Design the plate that joins a palletizing robot's last gearbox to whatever tool the customer hangs on it. The gearbox output has a 110 mm spigot, 6 mm high, and twelve M10 threads, 18 deep, on a 160 mm circle, the first at 15°. Tools expect a face 250 mm across with a 100 mm centring bore for a 6 mm high spigot, twelve M12 threads on a 200 mm circle from 0°, and a 10 mm dowel on that circle at 15°. All angles count anticlockwise, seen from the gearbox. It carries 300 kg hanging, 3.1 kN m of tilt and 2.4 kN m of twist. A gauge with a 10 mm pin must find the axis's zero from the rim at 0°. Yearly need: 400.

Both centring bores have to run true to each other, so this is a turned disc of C45, drilled afterwards and blackened. It is 250 mm across and 22 thick. The 100 mm bore is 15 deep from the tool side, and a 110 mm recess, 7 deep, takes the gearbox's 6 mm spigot without bottoming.

Tilt puts 4 × 3,100 / (12 × 0.16) = 6.5 kN on the worst M10 screw, and twist asks 2,400 / 0.08 / 12 = 2.5 kN of friction from each. Their heads sink 11 mm into the tool face, which leaves it flat and keeps 11 mm of steel under them.

The counterbores reach out to a radius of 89 mm and the M12 threads begin at 94, so the two circles don't meet. The M12 threads go right through the 22 mm. The dowel hole is reamed 12 deep, and a reamed 10 mm hole in the rim, at mid thickness, takes the zero pin.

CAD program (build123d, mm):

```python
"""Tool flange. The tool face lies on z = 0, and Z points to the gearbox."""

from collections import namedtuple
from math import asin, atan2, copysign, cos, degrees, dist, pi, radians, sin, tan
from build123d import *

LEAD_IN = 0.8
EDGE_BREAK = 0.4
PITCH = {3: 0.5, 4: 0.7, 5: 0.8, 6: 1, 8: 1.25, 10: 1.5, 12: 1.75, 16: 2, 18: 1, 20: 2.5, 22: 1, 24: 3, 60: 2, 90: 2}
CLEAR = {3: 3.4, 4: 4.5, 5: 5.5, 6: 6.6, 8: 9, 10: 11, 12: 13.5, 16: 17.5, 20: 22, 24: 25}
HEAD = {3: 5.5, 4: 7, 5: 8.5, 6: 10, 8: 13, 10: 16, 12: 18, 16: 24, 20: 30, 24: 36}  # ISO 4762
Reducer = namedtuple("Reducer", "carrier height hollow pilot circle count bolt crank spigot flange ring ring_bolt ball")
WRIST_REDUCER = Reducer(205, 70, 85, 110, 160, 12, 10, 60, 216, 250, 233, 8, 12)
ZERO_PIN = 10
FLANGE = (250, 22, 100, 200)  # tool flange: outside, thickness, pilot bore, circle of twelve M12; dowel 10
RIGHT = (0, 0, 1)
LEFT = (0, 0, -1)
UP = (0, 1, 0)
FORE = (1, 0, 0)
UNDER = LEFT


def polar(r, angle, about=(0, 0)):
    return about[0] + r * cos(radians(angle)), about[1] + r * sin(radians(angle))


def circle_of(d, count, start=0, about=(0, 0)):
    return [polar(d / 2, start + 360 * k / count, about) for k in range(count)]


def level(points, z):
    return [(x, y, z) for x, y in points]


def facing(way, at=(0, 0, 0)):
    return Plane(at, x_dir=(RIGHT if way[1] else UP) if way[0] else FORE, z_dir=way)


def oblong(x0, y0, x1, y1, r):
    return [(x0, y0, r), (x1, y0, r), (x1, y1, r), (x0, y1, r)]


def heading(a, b):
    """Direction of the tangent from circle a to circle b; a negative radius is a hollow."""
    return atan2(b[1] - a[1], b[0] - a[0]) + asin((a[2] - b[2]) / dist(a[:2], b[:2]))


def outline(nodes, inset=0.0):
    """Lines and arcs, anticlockwise round corners and eyes."""
    circles = []
    for k, (x, y, r, *eye) in enumerate(nodes):
        if not eye:
            a, b = [(*n[:2], n[2] if n[3:] else 0) for n in (nodes[k - 1], nodes[(k + 1) % len(nodes)])]
            come = heading(a, (x, y, 0))
            turn = (heading((x, y, 0), b) - come + pi) % (2 * pi) - pi
            r = copysign(r, turn)
            x, y = polar(r / cos(turn / 2), degrees(come + turn / 2) + 90, (x, y))
        circles.append((x, y, r - inset))
    ways = [degrees(heading(a, b)) - 90 for a, b in zip(circles, circles[1:] + circles[:1])]
    edges = []
    for k, (a, b) in enumerate(zip(circles, circles[1:] + circles[:1])):
        turn = (ways[k] - ways[k - 1]) % copysign(360, a[2])
        edges.append(Edge.make_three_point_arc(*(polar(a[2], ways[k - 1] + turn * f, a) for f in (0, 0.5, 1))))
        edges.append(Edge.make_line(polar(a[2], ways[k], a), polar(b[2], ways[k], b)))
    return Wire(edges)


Seat = namedtuple("Seat", "at way d height core fit", defaults=(0, False))  # round, from its floor up; a fit has a lead-in
Flat = namedtuple("Flat", "at way length width height corner", defaults=(0,))  # a face, or with a corner radius a pocket
Holes = namedtuple("Holes", "points way d depth kind", defaults=("drill",))  # drill, tap, ream, ream out (to the floor) or sink, from the mouth down
Groove = namedtuple("Groove", "at way d width depth")  # a ring in a face, by its mean diameter
Bevel = namedtuple("Bevel", "at way rim hollow size", defaults=(False, EDGE_BREAK))  # breaks the edge of a boss or an opening; rim is a diameter or an outline


def drilled_depth(holes):
    return holes.depth + {"tap": 3 * PITCH.get(holes.d, 0), "ream": 2}.get(holes.kind, 0)


def drill_size(holes):
    return round(holes.d - {"tap": PITCH.get(holes.d, 0), "ream": 0.2, "ream out": 0.2}.get(holes.kind, 0), 1)


def counterbored(points, way, bolt, depth, sink):
    return [Holes(points, way, CLEAR[bolt], depth + 1), Holes(points, way, HEAD[bolt] + (2 if bolt > 6 else 1), sink, "sink")]


def spun(points):
    return Solid.revolve(Face(Wire.make_polygon([(r, 0, z) for r, z in points])), 360, Axis.Z)


def bevel_line(cut, depth):
    """Where a bevel's slope passes at that depth under its face."""
    inset = (depth - cut.size) * (1 if cut.hollow else -1)
    wire = outline(cut.rim, inset) if isinstance(cut.rim, list) else Wire.make_circle(cut.rim / 2 - inset)
    return wire.moved(Pos(0, 0, -depth))


def bevel_waste(cut):
    slope = Solid.make_loft([bevel_line(cut, depth) for depth in (cut.size + 2, -2)], ruled=True)
    return slope if cut.hollow else Solid.extrude(Face(bevel_line(cut, cut.size + 1)), (0, 0, cut.size + 2)) - slope


def machine(cuts):
    """Takes seats, grooves, bevels, faces and holes out of the part that is being built."""
    for cut in cuts:
        if isinstance(cut, Seat):
            r, h = cut.d / 2, cut.height
            mouth = [(r, h - LEAD_IN), (r + LEAD_IN, h)] if cut.fit else [(r, h)]
            tool, spots = spun([(0, 0), (r, 0), *mouth, (0, h)]), [cut.at]
        elif isinstance(cut, Groove):
            tool, spots = ring(cut.d - cut.width, cut.d + cut.width, -cut.depth, 1), [cut.at]
        elif isinstance(cut, Bevel):
            tool, spots = bevel_waste(cut), [cut.at]
        elif isinstance(cut, Flat):
            rim = outline(oblong(-cut.length / 2, -cut.width / 2, cut.length / 2, cut.width / 2, cut.corner or 1))
            tool, spots = Solid.extrude(Face(rim), (0, 0, cut.height)), [cut.at]
        else:
            r, core, deep = cut.d / 2, drill_size(cut) / 2, drilled_depth(cut)
            pilot = [(core, -deep), (core, -cut.depth)] if deep > cut.depth else []
            point = 0 if cut.kind == "sink" or cut.d > 25 else core / tan(radians(59))
            tool, spots = spun([(0, -deep - point), *pilot, (r, -cut.depth), (r, 2), (0, 2)]), cut.points
        add([tool.moved(facing(cut.way, spot).location) for spot in spots], mode=Mode.SUBTRACT)


Turned = namedtuple("Turned", "outside bore cuts nose groove edge", defaults=((), (), (), (), LEAD_IN))


def profile(steps, sign, edge=LEAD_IN):
    """Points (r, z) of a stepped outside (sign 1) or bore (-1), with its edges chamfered; bores to 25 are left as drilled."""
    zs, rs, points = steps[::2], [d / 2 for d in steps[1::2]], []
    for k, r in enumerate(rs):
        for z, j, way in ((zs[k], k - 1, 1), (zs[k + 1], k + 1, -1)):
            c = min(edge, sign * (r - rs[j]) / 2 if 0 <= j < len(rs) else edge) if sign > 0 or r > 12.5 else 0
            points += [(r - sign * c, z), (r, z + way * c)][::way] if c > 0.1 else [(r, z + way * (c > 0))]  # a slight step is a ramp
    return points


def outer_profile(sizes):
    points = profile(sizes.outside, 1, sizes.edge)
    if sizes.nose:
        (drop, length, *land), z, r = sizes.nose, sizes.outside[0], sizes.outside[1] / 2
        points[:2] = [*((r - drop, z + step) for step in (0, *land)), (r, z + sum(land) + length)]
    return points


def ring(bore, outside, z0, z1):
    return spun([(bore / 2, z0), (outside / 2, z0), (outside / 2, z1), (bore / 2, z1)])


def carrier_bolts(reducer, about=(0, 0)):
    return circle_of(reducer.circle, reducer.count, 180 / reducer.count, about)


FLANGE_DOWEL = polar(FLANGE[3] / 2, 15)
TOOL_FLANGE = Turned((0, FLANGE[0], FLANGE[1]), (0, FLANGE[2], FLANGE[1] - 7, WRIST_REDUCER.pilot, FLANGE[1]),
                     [*counterbored(level(carrier_bolts(WRIST_REDUCER), 0), UNDER, 10, FLANGE[1], 11),
                      Holes(level(circle_of(FLANGE[3], 12), 0), UNDER, 12, FLANGE[1] + 4, "tap"), Holes([(*FLANGE_DOWEL, 0)], UNDER, 10, 12, "ream"),
                      Holes([(FLANGE[0] / 2, 0, FLANGE[1] / 2)], FORE, ZERO_PIN, 12, "ream out")])
sizes = TOOL_FLANGE

inner = profile(sizes.bore or (sizes.outside[0], 0, sizes.outside[-1]), -1, sizes.edge)
while sizes.bore and any(r == 0 for r, _ in inner) and inner[0][0] == inner[1][0] == inner[2][0] == 0:
    inner.pop(1)
with BuildPart() as piece:
    with BuildSketch(Plane.XZ):
        Polygon(*outer_profile(sizes), *inner[::-1], align=None)
    revolve(axis=Axis.Z)
    if sizes.groove:
        add(ring(sizes.groove[1], max(sizes.outside[1::2]) + 2, *sizes.groove[::2]), mode=Mode.SUBTRACT)
    machine(sizes.cuts)

result = piece.part
```
